A lidar at each front corner of the vehicle stands outside the bodywork, and this part ties it to the frame. All distances run inward along one level axis, from the lidar's own upright axis.

The steel plate that carries the lidar ends in an upright tab, with its far face at 56.8 mm and an 8.5 mm hole on the axis. The frame's bracket has its face at 120.8 mm, with an M8 thread on the axis and two 3.1 mm holes 7.8 mm to either side. Between them, at 74 mm, plastic skins have a 24 mm hole. The lidar's middle hangs 70 mm below the axis.

People will lean on it: allow 300 N sideways. A replaced unit must return to the same angle without new calibration. Rain and washing reach it. Make 2,000 a year.

The two faces are 64 mm apart, and one long M8 screw can clamp everything in line, so the part is a thick sleeve: S235 round bar, 22.2 mm across, with an 8.5 mm bore. It passes the 24 mm hole with 0.9 mm all round.

A 300 N push at the lidar makes 36 N m at the bracket. The steel sees only 34 MPa, but the joint must not gape, which takes 11.4 kN of clamping. An M8 screw of grade 8.8 gives about 16.

Friction alone would not bring back the angle. The tab is welded to the outer end, and two reamed holes, 8 mm deep in the inner end, hold 3 mm dowels by a press fit, and these enter the bracket's holes. The same push also twists the joint by 21 N m, which the dowels can take at 190 MPa in shear.

How closely the angle comes back hangs on the bracket's holes. At 3.1 mm they leave each dowel 0.05 mm either way, which at 7.8 mm is 0.4 degrees, or 13 cm at a distance of 20 m. That is too much, so the bracket's designer is asked to make those two holes 3.03 mm, reamed in a jig at the stalk's own spacing and kept free of paint, which would stop the dowels from entering. That leaves 0.015 mm either way, which is 0.1 degrees, or 4 cm at 20 m. Until the bracket has these holes, the angle does not come back closely enough.

Bare S235 would rust in rain and washing, so stalk and tab are painted black after welding, with the inner end and its holes masked.

CAD program (build123d, mm):

```python
"""Lidar stalk. Its outer end lies on z = 0, 56.8 mm inward of the lidar's upright axis; z points inward, and x up."""

from build123d import *

SEAT_FIT = 0.02
STALK_L = 64
STALK_D = 22.225
STALK_DOWELS = [(0, s * 7.8) for s in (-1, 1)]  # asked of the bracket: two 3.03 holes, reamed at this spacing
CUT = Mode.SUBTRACT
Z = Vector(0, 0, 1)


def boss(d, start, way, length, mode=Mode.ADD):
    add(Solid.make_cylinder(d / 2, length, Plane(start, z_dir=way)), mode=mode)


def holes(d, starts, way, depth):
    add([Solid.make_cylinder(d / 2, depth, Plane(p, z_dir=way)) for p in starts], mode=CUT)


def ring(bore, outside, width):
    with BuildPart() as part:
        boss(outside, (0, 0, 0), Z, width)
        holes(bore, [(0, 0, 0)], Z, width)
    return part.part


def dowel_hole(d, tight):
    return d - SEAT_FIT if tight else d + 0.03


with BuildPart() as part:
    add(ring(8.5, STALK_D, STALK_L))
    holes(dowel_hole(3, True), [(*p, STALK_L) for p in STALK_DOWELS], -Z, 8)

result = part.part
```
